- Needed: the permanent rear end of a lying drum in which a transformer's oil swells and shrinks. The other end opens for cleaning.
- The drum's shell is rolled from 3.42 mm plate, 486 mm outside and 479.2 mm inside. The end sits inside it, 8 mm in from the shell's edge.
- Heights count from the drum's axis. At 85 °C the oil fills 197 of 221 litres and stands about 160 mm above the axis.
- A breather pipe of 21.3 mm outside and 16.1 mm bore passes through this end. It must open into air at every oil level.
- Pressure inside: 0.5 bar at most.
- 60 a year. The maker cuts and rolls plate but pays for no press tools.

A dished end would be thinner, but it needs a press tool. At 60 a year a flat disc, laser-cut from mild steel, is the answer, and its thickness has to make up for the shape.

- **Thickness.** 6.35 mm. If the thin shell gives the edge no stiffness at all, the middle sees 1.24 × 0.05 × 239.5²/6.35² = 88 MPa, against a yield of 235 MPa.
- **Diameter.** 478.96 mm, which is 0.2 mm less than the shell's nominal bore. A rolled shell varies by more than that, so a finished one may not let the disc in: the shell is clamped round the disc, and its edges are trimmed to meet, before its long seam is welded. Set 8 mm deep, the disc leaves a corner for a fillet weld that is reached from outside.
- **Breather hole.** 21.5 mm across, 210 mm above the axis. The pipe's bore then begins 202 mm up, about 40 mm over the hottest oil. Some 19 mm of plate remain between hole and rim, so the two welds stay apart.

Paint follows the welding.

The part in CadQuery (millimetres):

```python
"""Conservator back."""

import cadquery as cq

T6 = 6.35
WELD_PLAY = 0.2  # a pipe in the hole that it is welded into
DN15 = (21.3, 2.6)
DRUM_D = 486
DRUM_T = 3.42
AIR_PORT = 210
d = DRUM_D - 2 * DRUM_T - WELD_PLAY
t = T6

result = (
    cq.Workplane("XY")
    .circle(d / 2)
    .pushPoints([(0, AIR_PORT)])
    .circle((DN15[0] + WELD_PLAY) / 2)
    .extrude(t)
)
```
